A variable capacitor in a radio-frequency matching box needs its rotor earthed to the base plate. The rotor's terminal is a flat lug, 12 mm wide, with an M4 thread and its seat 25 mm above the plate. The plate has an M4 thread 23 mm in front of the terminal, on the same line.

At 300 W the capacitor passes up to 6.7 A at 13.56 MHz, and all of it returns this way, so the path should be short and broad. Both screws are driven from straight above, with heads 7.6 mm across. The capacitor is screwed to the plate separately; small height errors between the two must not strain its lug. 150 a year, in dry air.

The two seats face the same way but lie 25 mm apart in height, which calls for a Z: a foot, an upright and a top flat. I fold it from 1 mm copper strip, 12 wide like the lug, and silver it because the current runs in the surface.

The upright stands midway between the screws, 11.5 from each. The foot's screw head needs only 3.8 of that, so a driver reaches it from above past the edge of the top flat. Each flat runs 6 beyond its hole's centre, which gives the 4.5 holes metal on all sides.

The path stays close to the shortest possible for bends that a brake can make, with 1 mm inside radius. Two bends in soft, thin strip also give a little, so a small height error flexes the copper instead of pulling on the capacitor's lug.

The model, in FreeCAD:

```python
"""Earth strap."""

import FreeCAD as App
import Part
from FreeCAD import Vector

CLEARANCE = {3: 3.4, 4: 4.5, 5: 5.5, 6: 6.6}
VARICAP_X = 48
VARICAP_Y = 230
LUG_X, LUG_Y = 22, 72
STRAP_Z, STRAP_W, STRAP_T = 25, 12, 1
LOAD_ROTOR = (VARICAP_X - LUG_X, VARICAP_Y - LUG_Y)
EARTH_FOOT = (LOAD_ROTOR[0], 135)


def bend(shape, corners, radius):
    """Round the edges along y that pass through the corners (x, z)."""
    edges = [
        e for e in shape.Edges
        if any(e.CenterOfMass.isEqual(Vector(x, 0, z), 1e-4) for x, z in corners)
    ]
    return shape.makeFillet(radius, edges)


run = LOAD_ROTOR[1] - EARTH_FOOT[1]
left, right = run / 2 - STRAP_T / 2, run / 2 + STRAP_T / 2
top = STRAP_Z + STRAP_T

outline = [
    (-6, 0), (right, 0), (right, STRAP_Z), (run + 6, STRAP_Z),
    (run + 6, top), (left, top), (left, STRAP_T), (-6, STRAP_T),
]
points = [Vector(x, -STRAP_W / 2, z) for x, z in outline]
section = Part.Face(Part.makePolygon(points + points[:1]))
strap = section.extrude(Vector(0, STRAP_W, 0))

# Inside and outside of the two bends
strap = bend(strap, [(left, STRAP_T), (right, STRAP_Z)], STRAP_T)
strap = bend(strap, [(right, 0), (left, top)], 2 * STRAP_T)

for place in (Vector(0, 0, 0), Vector(run, 0, STRAP_Z)):
    strap = strap.cut(Part.makeCylinder(CLEARANCE[4] / 2, STRAP_T, place))

result = strap
Part.show(result)
```
